This part is the top of the hanger that carries slings and handle under a lifting arm's wrist. It bolts the hanger to the turning hub. Datum: the hub's axis; angles are from the side where the handle leaves.

- Hub: 144 mm across, with four M10 threads on a 122 mm circle. A brake disc 11.5 mm thick lies between hub and this part. A pilot, 49.6 mm across, comes 4.5 mm through the disc.
- Screws: M10 × 40, put in from below with a long key; heads 16 mm across. At least 12 mm of thread must hold.
- Hanger: a square tube, 80 mm outside, on the axis with one face toward the handle.
- Handle stem: 40 mm wide, leaving that face lower down.
- Load: 2.2 kN hanging.

A plain ring is enough: S355, laser-cut, 144 mm outside like the hub, with a 50 mm bore that slips over the pilot and centres the hanger.

The screws settle the thickness. With 15 mm here and 11.5 mm of disc, an M10 × 40 screw has 13.5 mm left in the hub; a 20 mm ring would leave only 8.5. Strength asks for less: 2.2 kN shared by four screws, about 13 mm outside the tube, bends the ring by under 10 MPa.

The four 11 mm holes are turned 30° from the tube's faces. The screw heads then stand nearly 5 mm off the tube, and on their way up from below they pass the handle stem by 2.5 mm.

The 80 mm tube's walls land fully on the ring, well outside the bore, so it can be welded all round.

The model, in OpenSCAD:

```openscad
// Tool flange.

$fn = 192;

CLEAR_10 = 11;
HUB_PILOT_D = 50;
WRIST_HUB_D = 144;
TOOL_PCD = 122;
TOOL_TURN = 30;  // the tool screws stand clear of the handle stem
TOOL_FLANGE_T = 15;

module circle_of(d, count, start = 0) {
    for (k = [0 : count - 1])
        rotate(start + 360 * k / count)
            translate([d / 2, 0])
                children();
}

module sleeve(outer, inner) {
    difference() {
        circle(d = outer);
        circle(d = inner);
    }
}

linear_extrude(TOOL_FLANGE_T)
    difference() {
        sleeve(WRIST_HUB_D, HUB_PILOT_D);
        circle_of(TOOL_PCD, 4, TOOL_TURN)
            circle(d = CLEAR_10);
    }
```
